Two shells enclose the eight channels of a pipette head. They should be identical, so 40,000 a year from one design. The head is autoclaved at 121 °C.

Heights are from the underside of the channels' flanges, at 9 mm pitch. Each flange is 8.7 wide, 10.2 deep and 1.5 thick, rests there and must be able to rise 1 mm, then stop. Below it hangs a 7.1 to 7.4 mm barrel that needs guiding. The channel's top is 8.6 mm across. Its spring pushes up with 8 N against a seat at 11.4, through which a 5.06 mm piston runs. A piston bar, 72.2 × 10.2 × 5 mm, has its underside at 31.9 and drops 18. A 12 mm neck starts at 38.2, with slots from 40.5 to 42.8 whose floors are 8.4 mm apart. Tip loading pushes 80 N upward into the neck. A cover, which slides down 6.5 mm, leaves 14.2 mm front to back, or 19 mm round the neck from 36.5 up. Across it leaves 84 mm, or 76.2 mm between its bosses, which pass from 12.3 down to -0.4 and below -13.2. A spring, 15 mm outside and of 0.9 mm wire, stands round the neck on the shell's top at 53.2.

A half that fits its twin when turned round needs opposite roles on its two sides: three screw pilots on the right and three head seats on the left. Six 2.2 mm screws then close the pair.

The shell is 75.8 mm wide and 6.85 mm deep, with walls of 1.5 mm, or 1 mm beside the flanges and 0.7 to 0.8 mm where the head seats cut in, in glass-filled PP, which takes steam and stays stiff. Cross rails do the work. Two guide the barrels in 7.3 and 7.6 mm holes, and the upper of them carries the flanges. The next is cut back so that only its edge catches a flange after 1 mm. The top rail seats the springs and passes the pistons through 5.6 mm holes. The walls and rails draft in the opening direction, and the inner corners are rounded.

The throat is bored 11.92 mm so that it clamps the 12 mm neck. A rib in each half fills a slot. The two ribs give about 43 mm² in shear, so 80 N makes under 2 MPa.

The part in FreeCAD (millimetres):

```python
"""Housing half. The front half; turned half round it is the back. Pilot ears on the right, screw heads on the left; the top screws clamp the throat on the adapter, which is the neck; the cones are the channels.
Z = 0 is the shell's underside, 14.2 below the underside of the channels' flanges. housing_z, rail_z and the like count from the tips' lower ends, 72.8 below the flanges."""

import math

import FreeCAD as App
import Part
from FreeCAD import Vector

DRAFT = 0.6
GATE_ROOM = 0.5  # added to the play where a gate's vestige passes another piece
cone_travel = 1
channels, pitch = 8, 9
channel_x = [pitch * (k - (channels - 1) / 2) for k in range(channels)]
tip_len = 50
cone_depth = 7
cone_z = tip_len - cone_depth
cup_d = 8.6
flange_at = 29.8
flange_t = 1.5
bush_z = 115.6
housing_z, housing_top, housing_w, housing_depth, housing_wall = 58.6, 112.3, 75.8, 6.85, 1.5
rail_z, rail_holes, throat_d, throat_bore, throat_top = 84.2, (7.3, 7.6, 5.6), 16.4, 11.92, 126
housing_screws, ear_d, ear_head_h, ear_pilot_h = [(39.4, 66), (39.4, 100), (9.6, 113.7)], 4.6, 4, 5.5
screw_d = 2.2
screw_head_d = 4.2
screw_pilot = 1.9
adapter_d = 12
key_h, key_flats = 2.3, 8.4
key_z = bush_z - key_h
slope = math.tan(math.radians(DRAFT))
FRONT = Vector(0, -1, 0)


def revolved(*corners, arc=360):
    """Revolves an outline of (diameter, height) corners about Z; an arc of -180 is the front half."""
    points = [Vector(d / 2, 0, z) for d, z in corners]
    outline = Part.Face(Part.makePolygon(points + points[:1]))
    return outline.revolve(Vector(0, 0, 0), Vector(0, 0, 1), arc)


def block(x0, x1, z0, z1, depth, y=0, slope=slope):
    """A drafted block from y towards the front; it narrows by the slope on each side."""
    d = depth * slope
    return Part.makeWedge(x0 + d, y - depth, z0 + d, z0, x0, x1 - d, y, z1 - d, z1, x1)


def slot(x, y, z, length, r):
    """The outline of a slot along X, with its length between the centres."""
    x0, x1 = x - length / 2, x + length / 2
    return Part.Wire([
        Part.LineSegment(Vector(x0, y, z - r), Vector(x1, y, z - r)).toShape(),
        Part.Arc(Vector(x1, y, z - r), Vector(x1 + r, y, z), Vector(x1, y, z + r)).toShape(),
        Part.LineSegment(Vector(x1, y, z + r), Vector(x0, y, z + r)).toShape(),
        Part.Arc(Vector(x0, y, z + r), Vector(x0 - r, y, z), Vector(x0, y, z - r)).toShape(),
    ])


def rounded(shape, radius):
    """Fillets all edges but those on the parting plane."""
    return shape.makeFillet(radius, [e for e in shape.Edges if e.CenterOfMass.y < -1])


wall, room_x, room_y = housing_wall, housing_w / 2 - housing_wall, housing_depth - housing_wall
seat, flange_top = cone_z + flange_at - 0.05, cone_z + flange_at + flange_t + cone_travel + 0.05
floor, top = housing_top - wall - housing_z, throat_top - housing_z

# between the rails
bays = []
for low, high in ((housing_z + wall, seat - wall), (flange_top + wall, rail_z), (rail_z + wall, housing_top - wall)):
    bays.append(block(-room_x, room_x, low - housing_z, high - housing_z, room_y))
# deeper, to clear the gates on the cones' flanges
bays.append(block(-room_x, room_x, seat - housing_z, flange_top - housing_z, room_y + GATE_ROOM))
bays = [rounded(bay, wall / 2) for bay in bays]

half = block(-housing_w / 2, housing_w / 2, 0, housing_top - housing_z, housing_depth)
half = rounded(half, 1.5 * wall)
throat = revolved((0, floor - wall), (throat_d, floor - wall + 0.5), (throat_d, top - 0.1), (adapter_d, top), (0, top), arc=-180)
half = half.fuse(throat).removeSplitter()

ears = []
for side, height in ((1, ear_pilot_h), (-1, ear_head_h)):
    for x, z in housing_screws:
        root = slot(side * (x - 1.2), 0, z - housing_z, 2.4, ear_d / 2)
        tip = slot(side * (x - 1.2), -height, z - housing_z, 2.4, ear_d / 2 - height * slope)
        ears.append(Part.makeLoft([root, tip], True, True))
half = half.fuse(ears).removeSplitter()
half = half.cut(bays)

# what is left of this rail stops the cones' flanges
half = half.cut(block(-room_x, room_x, flange_top - 1 - housing_z, flange_top + wall + 1 - housing_z, cup_d / 2 + 0.15))
half = half.removeSplitter()

holes = []
for d, z in zip(rail_holes, (housing_z, seat - wall, rail_z)):
    for x in channel_x:
        holes.append(Part.makeCylinder(d / 2, wall + 1, Vector(x, 0, z - 0.5 - housing_z)))
half = half.cut(holes)

# a rib in the bore wedges into the adapter's slot
rib = block(-adapter_d, adapter_d, key_z - housing_z, key_z + key_h - housing_z, adapter_d, y=-(key_flats / 2 + 0.02), slope=-slope)
bore = Part.makeCylinder(throat_bore / 2, top, Vector(0, 0, floor - 0.3))
half = half.cut(bore.cut(rib))

screws = []
for side, d in ((1, screw_pilot), (-1, screw_d + 0.2)):
    for x, z in housing_screws:
        screws.append(Part.makeCylinder(d / 2, housing_depth, Vector(side * x, 0, z - housing_z), FRONT))
half = half.cut(screws)

heads = []
for side, height, d in ((1, ear_pilot_h, screw_pilot + 0.8), (-1, ear_head_h, screw_head_d + 0.2)):
    for x, z in housing_screws:
        heads.append(Part.makeCone(d / 2, d / 2 + housing_depth * slope, housing_depth, Vector(side * x, -height, z - housing_z), FRONT))
half = half.cut(heads)

result = half.removeSplitter()
Part.show(result)
```
